- Joins the tyre of a pool robot's wheel to its driven gear. 80,000 a year.
- Datum: the gear's flat flange, z = 0, outward positive; all in mm.
- Gear: a sleeve 33.6 across, narrowing 0.6°, stands out to z 24.5. Three 4.2 × 16 screws come through the flange (2.5 thick) at radius 45.
- Tyre: bore 164.6 across at z 2.5, narrowing 0.6° out to z 35.5. Nine even keys, 6 wide, reach 7.5 back from z 35.5 and in to radius 80. Six lips lie behind z 2.5.
- Cap: sits at z 35.5 out to radius 67. Its underside dips to z 32.9 near radius 48. Three arms, 16 wide at radius 65, catch behind a face at z 18.
- A fixed disc 36 across lies at z 24.9.
- Peak torque 4.6 N m; 68 N of weight on land.
- Under chlorinated water.

The hub must stay round under a stretched tyre and hold screws, so I choose glass-filled PP: stiff, and untroubled by pool water. The mould's halves part at the rim's back edge, since the rim's outside narrows from there to the front; they also meet in the web's slots.

The cap's arms fix the web, whose back lies at z 18; it is 2.5 mm thick, with three slots for the arms. The rim is about 2.5 mm thick and notched nine times for the tyre's keys. Nine ribs, 2 mm thick, brace rim to centre on the front, each halfway between two notches. They drop toward the middle to clear the cap's dip.

The centre boss slides on the gear's sleeve with 0.1 mm all round, which centres the wheel. Three screw bosses run from the web down to the flange. At 4.6 N m each screw sees 4.6 / 0.045 / 3 = 34 N.

The part in build123d (millimetres):

```python
"""Wheel hub. The gear's flange, z = 0 in the brief, lies at z = 13 here."""

from math import cos, radians, sin, tan
from build123d import *

WALL = 2.5
DRAFT, FIT_DRAFT = 1.0, 0.6
LEAN = tan(radians(FIT_DRAFT))
PILOT = 3.35
BOSS = 8.4
TYRE_IN = 13
RIM_R = 82.6
TYRE_KEYS = 9
TYRE_KEY = (6, 7.5)
CAP_HOOK_R = 65
HUB_FACE, HUB_WEB, HUB_SCREW_R = 48.5, 31, 45
STUB_END = 37.8
SLEEVE_D = 33.6  # the wheel gear's bush


def outline(points):
    """A flat face through corners (x, y), or (x, y, radius) where they are rounded."""
    area = sum(a[0] * b[1] - b[0] * a[1] for a, b in zip(points, points[1:] + points[:1]))
    face = Face(Wire.make_polygon([p[:2] for p in (points if area > 0 else points[::-1])]))
    for x, y, radius in (p for p in points if len(p) == 3):
        face = face.fillet_2d(radius, [face.vertices().sort_by_distance((x, y, 0))[0]])
    return face


def section(points):
    """The same, upright in the XZ plane."""
    return Plane.XZ * outline(points)


def oblong(length, width, radius=0, at=(0, 0)):
    corners = [(at[0] + sx * length / 2, at[1] + sy * width / 2) for sx, sy in ((1, 1), (-1, 1), (-1, -1), (1, -1))]
    return outline([(*c, radius) if radius else c for c in corners])


def prism(face, z0, z1, draft=DRAFT):
    """The face at z0, drawn up or down to z1; it narrows by the draft."""
    way = (0, 0, abs(z1 - z0))
    solid = Solid.extrude_taper(face, way, draft) if draft else Solid.extrude(face, way)
    return Pos(0, 0, z0) * (solid if z1 > z0 else solid.mirror(Plane.XY))


def cone(d, z0, z1, at=(0, 0), draft=FIT_DRAFT):
    """A round of d at z0 that narrows toward z1; with a negative draft it widens."""
    height, plane = abs(z1 - z0), Plane((*at, z0), x_dir=(1, 0, 0), z_dir=(0, 0, z1 - z0))
    return Solid.make_cone(d / 2, d / 2 - height * tan(radians(draft)), height, plane) if draft else Solid.make_cylinder(d / 2, height, plane)


def slab(x0, x1, y0, y1, z0, z1):
    return Solid.make_box(x1 - x0, y1 - y0, z1 - z0, Plane((x0, y0, z0)))


def turns(count, start=0):
    return [Rot(0, 0, start + k * 360 / count) for k in range(count)]


def polar(r, angle):
    return (r * cos(angle), r * sin(angle))


back, front = TYRE_IN + WALL, HUB_WEB + WALL
outer = lambda z: RIM_R - (z - back) * LEAN
bore = lambda z: SLEEVE_D / 2 + 0.1 - (z - TYRE_IN) * LEAN
with BuildPart() as hub:
    revolve(section([(bore(TYRE_IN), TYRE_IN), (19.1, TYRE_IN), (19.4, HUB_WEB), (79.7, HUB_WEB), (80, back), (outer(back), back), (outer(HUB_FACE), HUB_FACE),
                     (80, HUB_FACE), (79.7, front), (19.1, front), (19, STUB_END - 0.8), (bore(STUB_END - 0.8), STUB_END - 0.8)]), Axis.Z)
    rib = prism(oblong(66, 2, 0, (49, 0)), front, HUB_FACE, FIT_DRAFT) & Solid.extrude(Pos(0, 5, 0) * section([(18, front), (81, front), (81, HUB_FACE), (62, HUB_FACE), (50, 44.5), (18, STUB_END - 1.3)]), (0, -10, 0))
    add([turn * rib for turn in turns(9, 20)])
    spots = [polar(HUB_SCREW_R, radians(a)) for a in (0, 120, 240)]
    add([cone(BOSS, TYRE_IN, HUB_WEB, at, -FIT_DRAFT) for at in spots])
    add([cone(PILOT + 0.15, TYRE_IN, HUB_WEB, at) for at in spots], mode=Mode.SUBTRACT)
    add([turn * prism(oblong(7, TYRE_KEY[0] + 0.2, 0, (RIM_R - 1.5, 0)), HUB_FACE + 0.5, HUB_FACE - TYRE_KEY[1] - 0.3) for turn in turns(TYRE_KEYS)], mode=Mode.SUBTRACT)
    add([turn * slab(CAP_HOOK_R - 3.4, CAP_HOOK_R + 0.2, -8.2, 8.2, HUB_WEB, front) for turn in turns(3)], mode=Mode.SUBTRACT)

result = hub.part
```
